A fork on our robot turns on a large bearing, driven by a belt that walks round a fixed toothed ring. You're designing that ring.

It sits on a flat 12 mm steel plate, concentric with the bearing, whose 240 mm outer ring stands 26 mm proud of the plate. The turning fork passes 32 mm above the plate. The belt is HTD 8M, 20 mm wide, and runs from 4.5 to 24.5 mm above the plate. The small pulley on the fork has 22 teeth and we need a 5:1 step. Torque on the fork peaks at 150 N m, in both directions, over 92° each way.

The plate can be reached from below, but nothing may stick up above the ring. 300 a year; it should last the robot's life in dusty air.

Five times 22 is 110 teeth, which gives a 280.1 mm pitch circle and an outside diameter of 278.7. That leaves room for a bore over the bearing: 240.1 mm, so the bearing itself centres the ring.

It is milled from 6061 plate. The grooves are drilled first and the tooth tips rounded to 0.8 mm last, so the belt isn't cut. Hard anodising gives the teeth a wearing surface against dust.

The ring is 25 mm high. It covers the belt's full width and stays 7 mm below the fork.

Peak belt pull is 150 / 0.14 = 1,070 N. Six M5 screws come up through the plate into tapped holes on a 256 mm circle, so nothing stands above the ring. Each sees about 195 N sideways. That circle runs midway through the 15.8 mm wall between bore and grooves, with over 5 mm of metal on both sides.

The part in build123d (millimetres):

```python
"""Ring pulley."""

import math
from build123d import *

UP = (0, 0, 1)
DOWN = (0, 0, -1)
AHEAD = (1, 0, 0)
CUT = Mode.SUBTRACT
BEARING_D = 240
RING_TEETH = 110
RING_H = 25
RING_BORE = BEARING_D + 0.1
RING_PCD = 256


def sin(angle):
    return math.sin(math.radians(angle))


def cos(angle):
    return math.cos(math.radians(angle))


def circle_of(d, count, start=0):
    return [(d / 2 * cos(start + 360 * k / count), d / 2 * sin(start + 360 * k / count)) for k in range(count)]


def level(points, z):
    return [(u, v, z) for u, v in points]


def at(origin, z=UP, x=None):
    return Plane(origin, x_dir=x or (AHEAD if abs(Vector(z).X) < 1e-6 else None), z_dir=z).location


def rods(d, length, points, along=UP, mode=Mode.ADD):
    with Locations(*[at(p, along) for p in points]):
        Cylinder(d / 2, length, align=(Align.CENTER, Align.CENTER, Align.MIN), mode=mode)


def barrel(d, z0, z1, mode=Mode.ADD):
    rods(d, z1 - z0, [(0, 0, z0)], mode=mode)


def drill(d, depth, points, along=DOWN):
    rods(d, depth, points, along, CUT)


BELT = {8: (0.686, 1.554), 3: (0.381, 0.799)}  # by pitch: land inside, back outside the pitch line
GROOVE_D, GROOVE_SINK, TIP_R = 0.7, 0.09, 0.1  # in pitches


def ring_teeth():
    rim = RING_TEETH * 8 / math.tau - BELT[8][0]
    with BuildSketch() as teeth:
        with Locations(Rot(0, 0, 180 / RING_TEETH)):
            Circle(rim)
        with PolarLocations(rim - GROOVE_SINK * 8, RING_TEETH, 180 / RING_TEETH):
            Circle(GROOVE_D * 4, mode=CUT)
        fillet([v for v in teeth.vertices() if math.hypot(v.X, v.Y) > rim - 1e-4], TIP_R * 8)
    return teeth.sketch


with BuildPart() as ring:
    extrude(ring_teeth(), amount=RING_H)
    barrel(RING_BORE, 0, RING_H, CUT)
    drill(5, RING_H, level(circle_of(RING_PCD, 6, 15), RING_H))

result = ring.part
```
